The motor of a pump set stands higher than the two side rails of its base. This part bridges the rails and carries the motor's mounting bars. Heights are measured from the plinth.

- Rails: flat, upright steel faces 340 mm apart, from 0 to 101.6 mm high. The part is joined to them permanently.
- Mounting bars: two flat steel bars 76.2 mm wide, centred 92 mm either side of the middle. Their undersides lie level at 158.6 mm and are joined to the part permanently.
- Load: up to 350 N down under each bar as the 57 kg motor starts.
- Grout has to spread underneath, so the lowest 30 mm stays free.
- Pipes overhead drip, and water should run off ledges.
- Fitters' hands can touch the ends where they stand above the rails.
- Two go into each set, 600 a year.

The part has to gain height between two rails, and strength hardly matters. With 350 N acting 78 mm from the rail, the moment is 27 N m. On a section modulus of about 61 cm³ that is under 1 MPa.

I use rolled UPN 120 channel in S235, which welds readily and needs only cutting to 340 mm. Its 120 mm height runs from 38.6 to 158.6 mm. That puts 57 mm above the rails, leaves 63 mm against each rail for the weld, and lets grout pass below.

The web stands upright. The upper flange gives the bars a flat seat 53 mm wide. The inner face of the lower flange falls 8% toward its edge, so drips run off.

The ends are cut square. Above the rails their edges have a 0.3 mm chamfer for the fitters' hands. Below, they stay sharp, because they disappear in the weld. The part is painted once the base is welded.

CAD program (FreeCAD, mm):

```python
"""Cross member. Its ends are chamfered where they stand above the side rails, and square where they are welded.
z = 0 is its underside, which lies 38.6 above the plinth."""

import math
import FreeCAD as App
import Part
from FreeCAD import Vector

EDGE_BREAK, ROLLED_R = 0.3, 1  # the chamfer on cut edges; the corners of channel and flat bar as rolled
RAIL_GAP = 340  # between the backs of the side rails
RAIL_H = 101.6
CROSS_H, CROSS_W, CROSS_WEB, CROSS_TOE, CROSS_SLOPE = 120, 55, 7, 6.8, 0.08
CROSS_RADII = (9, 4.5)
PLATE_T = 9.53
PAD_T = 4.76
SHIM_T = 3
PAN_T = 2.66
FOOT_H = 205  # shaft above the pump's feet, which stand on a pan on the rails
AXIS_Z = RAIL_H + PAN_T + FOOT_H
MOTOR_H = 133.35  # NEMA 215T: D
PLATE_Z = AXIS_Z - MOTOR_H - SHIM_T - PAD_T  # top of the mounting bars, above the plinth
CROSS_Z = PLATE_Z - PLATE_T - CROSS_H  # underside of the cross members


def outline(corners, x):
    """A closed face through corners (u, v, radius), with u along Y and v along Z, at x."""
    points = [Vector(x, u, v) for u, v, radius in corners]
    arcs = []
    for i, (u, v, radius) in enumerate(corners):
        at = points[i]
        back = (points[i - 1] - at).normalize()
        ahead = (points[(i + 1) % len(points)] - at).normalize()
        half = back.getAngle(ahead) / 2
        reach = radius / math.tan(half)
        middle = at + (back + ahead).normalize() * (radius / math.sin(half) - radius)
        arcs.append((at + back * reach, middle, at + ahead * reach))
    edges = []
    for i, (start, middle, end) in enumerate(arcs):
        edges.append(Part.Arc(start, middle, end).toShape())
        edges.append(Part.LineSegment(end, arcs[(i + 1) % len(arcs)][0]).toShape())
    return Part.Face(Part.Wire(edges))


def channel(high, wide, web, toe, slope, root_r, toe_r):
    """The corners of a rolled channel with tapered flanges; its back lies on u = 0."""
    root = toe + (wide - web) * slope
    flange = [(0, 0, ROLLED_R), (wide, 0, ROLLED_R), (wide, toe, toe_r), (web, root, root_r)]
    return [*flange, *[(u, high - v, radius) for u, v, radius in reversed(flange)]]


CROSS_SECTION = channel(CROSS_H, CROSS_W, CROSS_WEB, CROSS_TOE, CROSS_SLOPE, *CROSS_RADII)

section = outline(CROSS_SECTION, -RAIL_GAP / 2)
bar = section.extrude(Vector(RAIL_GAP, 0, 0))
end_edges = [e for e in bar.Edges if abs(abs(e.CenterOfMass.x) - RAIL_GAP / 2) < 0.001]
member = bar.makeChamfer(EDGE_BREAK, end_edges)

# square ends up to the top of the side rails
welded = bar.common(Part.makeBox(RAIL_GAP, CROSS_W, RAIL_H - CROSS_Z, Vector(-RAIL_GAP / 2, 0, 0)))
member = member.fuse(welded).removeSplitter()

result = member
Part.show(result)
```
